This panel closes the back of a 100 V bench instrument and carries its supply. Positions are (y, z) in mm: y left from the centre as seen from the instrument's front, z up from the bench.

- Wall lips behind it: y ±118.8 to ±128.5, M3 threads at (±124.2, 37 and 258).
- Floor: z 12; cover above: z 278.5.
- Power supply, 0.5 kg, outside: its own M3 threads at y −101 and 29, z 95 and 205. Its leads pass at (70, 150) in a bush for a 16 mm hole.
- Fan, 60 mm square, outside at (79, 104), 3.5 mm tapping screws from inside, 50 apart, blowing outward.
- Box over both: M3 screws from outside at (±45, 62 and 242).
- Mains inlet at (88, 42): body 47 × 27, M3 screws from outside at z 23 and 61.
- M12 sockets at (−95, 42) and (±60, 260), with a flat 5 above centre.

We build 1,000 a year.

Both long edges rest on wall lips, so the panel can stay a flat plate with no bends: 257 × 266.3 mm of 1.5 mm DC01, laser cut and zinc plated. Its top ends at z 278.3, just under the cover.

What is screwed on from outside needs a thread here, so the box and the inlet get pressed-in M3 nuts in 4.2 mm holes. The supply has its own threads and needs only 3.4 mm holes, with screws from inside.

The fan opening is 57 mm, which leaves its frame a 1.5 mm rim to seat on. The inlet cut-out is 47.5 × 27.5 mm, 0.25 mm clear on each side. The socket holes are 12.2 mm with a flat 5.1 mm above centre, so that a socket can't turn when its nut is tightened. Thirteen upright slots of 3 × 30 mm lie along the foot.

The part in CadQuery (millimetres):

```python
"""Rear panel."""

import cadquery as cq

RIGHT, LEFT = -1, 1
SIDES = (RIGHT, LEFT)
M3 = 3
ST3_5 = 3.5  # tapping screws, for plastics
CLEAR = {M3: 3.4, ST3_5: 3.9}
CLINCH_HOLE = {M3: 4.2}
BUSH_HOLE = 16
WALL_Y = 118.8
WALL_LIP = 9.7
REAR_T, REAR_Z = 1.5, (12, 278.3)
REAR_SCREWS = [(side * 124.2, z) for side in SIDES for z in (37, 258)]
VENT_W, VENT_L, VENT_PITCH = 3, 30, 7.6
REAR_VENTS = [(-43 + k * VENT_PITCH, 36) for k in range(13)]
INLET_AT, INLET_BODY, INLET_PLAY, INLET_EARS = (88, 42), (47, 27), 0.25, [(0, -19), (0, 19)]  # the cut-out clears the body by the play on each side
REAR_SOCKETS = [(-95, 42), (-60, 260), (60, 260)]  # cooler, link, syringe
SOCKET_D = 12
SOCKET_FLAT = 5
SOCKET_PLAY = 0.1
CASE_FAN, CASE_FAN_AT = (60, 15, 50), (79, 104)  # frame, depth, hole pitch
CASE_FAN_SCREWS = [(CASE_FAN_AT[0] + i * CASE_FAN[2] / 2, CASE_FAN_AT[1] + j * CASE_FAN[2] / 2) for i in SIDES for j in SIDES]
BOX_Z = (70, 234)
BOX_SCREWS = [(side * 45, z) for side in SIDES for z in (BOX_Z[0] - 8, BOX_Z[1] + 8)]
FAN_RIM = 1.5
SUPPLY_AT = (-36, 150)
SUPPLY_HOLES = [(dy, dz) for dy in (-65, 65) for dz in (-55, 55)]
SUPPLY_BUSH = (70, 150)


def shifted(points, du=0, dv=0):
    return [(u + du, v + dv) for u, v in points]


def socket_holes(thick, points):
    """The D-shaped holes of panel connectors, along x."""
    flats = (
        cq.Workplane("YZ")
        .pushPoints(shifted(points, 0, SOCKET_FLAT + SOCKET_PLAY + 1))
        .rect(SOCKET_D, 2)
        .extrude(thick)
    )
    return cq.Workplane("YZ").pushPoints(points).circle(SOCKET_D / 2 + SOCKET_PLAY).extrude(thick).cut(flats)


result = (
    cq.Workplane("YZ")
    .pushPoints([(0, sum(REAR_Z) / 2)])
    .rect(2 * (WALL_Y + WALL_LIP), REAR_Z[1] - REAR_Z[0])
    .extrude(REAR_T)
    .pushPoints(REAR_SCREWS + shifted(SUPPLY_HOLES, *SUPPLY_AT))
    .circle(CLEAR[M3] / 2)
    .cutBlind(REAR_T)
    .pushPoints(BOX_SCREWS + shifted(INLET_EARS, *INLET_AT))
    .circle(CLINCH_HOLE[M3] / 2)
    .cutBlind(REAR_T)
    .pushPoints([SUPPLY_BUSH])
    .circle(BUSH_HOLE / 2)
    .cutBlind(REAR_T)
    .cut(socket_holes(REAR_T, REAR_SOCKETS))
    .pushPoints([CASE_FAN_AT])
    .circle(CASE_FAN[0] / 2 - FAN_RIM)
    .cutBlind(REAR_T)
    .pushPoints(CASE_FAN_SCREWS)
    .circle(CLEAR[ST3_5] / 2)
    .cutBlind(REAR_T)
    .pushPoints([INLET_AT])
    .rect(INLET_BODY[0] + 2 * INLET_PLAY, INLET_BODY[1] + 2 * INLET_PLAY)
    .cutBlind(REAR_T)
    .pushPoints(REAR_VENTS)
    .slot2D(VENT_L, VENT_W, 90)
    .cutBlind(REAR_T)
)
```
